The deck of a seabed crawler is made of grating panels that hang under its frame. This crosspiece holds the seam between two panels.

1. It spans the 950 mm between two side rails of welded 6061 aluminium and is joined rigidly to both. Its underside is level with theirs.
2. The panels are 25 mm thick and lie against its underside. Four M6 bolts come up through them, 100 and 340 mm to each side of the middle.
3. The grating's main ribs leave openings 33 mm square, centred 20, 60, 100 mm and so on from the middle. The seam lies 8 mm beside the crosspiece's centre line, on which the bolts stand, and the first openings on that side begin 3.5 mm from the seam.
4. Load: 1.5 kN of payload hanging from the two inner bolts.
5. Hoses cross 40.5 mm above the rails' undersides, between the inner and the outer bolts.
6. It is submerged to 300 m and must not hold water when it comes ashore.
7. Twelve are needed a year.

Because the rails are welded 6061, the bearer is 6061 as well and is welded between them. A 40 × 40 × 4 mm square tube just passes under the hoses and needs only sawing to 950 mm and drilling.

Each inner bolt carries 750 N at 375 mm from the rail, which bends the tube with 281 N m. At the bolt holes the section modulus is about 5,290 mm³, so the stress is 53 N/mm², low enough for aluminium softened by welding.

The 6.6 mm bolt holes go through both walls, so a nut on top clamps panel and tube together. A closed tube would have to bear the sea's pressure, so this one floods. Four 8 mm holes in the underside, 180 and 420 mm from the middle, let water in and out. Both distances fall between the grating's main ribs, so the water can drop away.

The part in build123d (millimetres):

```python
"""Floor bearer: it lies along y with z up; z = 0 is its centre, 20 mm above the rails' undersides."""

from build123d import *

CLEAR = {3: 3.4, 4: 4.5, 5: 5.5, 6: 6.6, 8: 9, 10: 11, 12: 13.5, 16: 17.5}
TUBE = 100
TUBE_R = 3
WIDTH = 1150
CROSS_L = WIDTH - 2 * TUBE
BEARER = 40
BEARER_WALL = 4
FLOOR_BOLTS_Y = (-340, -100, 100, 340)
VENT_D = 8
BEARER_DRAINS = (-420, -180, 180, 420)


def chamfered(section):
    """The (radius, z) points of a half section, with its chamfers."""
    points, out = [Vector(p[0] / 2, p[1]) for p in section], []
    for k, p in enumerate(points):
        near = (points[k - 1], points[(k + 1) % len(points)])
        out += [p + (q - p).normalized() * section[k][2] for q in near] if len(section[k]) == 3 else [p]
    return [(round(p.X, 4), round(p.Y, 4)) for p in out]


def half(section):
    with BuildSketch(Plane.XZ) as flat:
        Polygon(*chamfered(section), align=None)
    return flat.sketch


def facing(point, way):
    """A place whose z points along way, with its y upright where it can be."""
    way = Vector(way).normalized()
    return Plane(point, (1, 0, 0) if abs(way.Z) > 0.999 else Vector(0, 0, 1).cross(way), way).location


def on(points, z=0, way=1):
    """Places at height z whose own z points up (1) or down (-1)."""
    return [facing((x, y, z), (0, 0, way)) for x, y in points]


def drilled(d, depth, point=False):
    """The room of a hole that runs down from z = 0."""
    with BuildPart() as room:
        revolve(half([(0, -depth - point * 0.3 * d), (d, -depth), (d, 0), (0, 0)]), Axis.Z)
    return room.part


def sink(room, places):
    """Takes a hole's room out of the piece being built, at each place."""
    add([at * room for at in places], mode=Mode.SUBTRACT)


def box_section(w, h, wall, r, plane):
    with BuildSketch(plane) as flat:
        RectangleRounded(w, h, r)
        Rectangle(w - 2 * wall, h - 2 * wall, mode=Mode.SUBTRACT)
    return flat.sketch


with BuildPart() as bearer:
    extrude(box_section(BEARER, BEARER, BEARER_WALL, TUBE_R, Plane.XZ), amount=CROSS_L / 2, both=True)
    sink(drilled(CLEAR[6], BEARER), on([(0, y) for y in FLOOR_BOLTS_Y], BEARER / 2))
    sink(drilled(VENT_D, BEARER_WALL), on([(0, y) for y in BEARER_DRAINS], -BEARER / 2, -1))

result = bearer.part
```
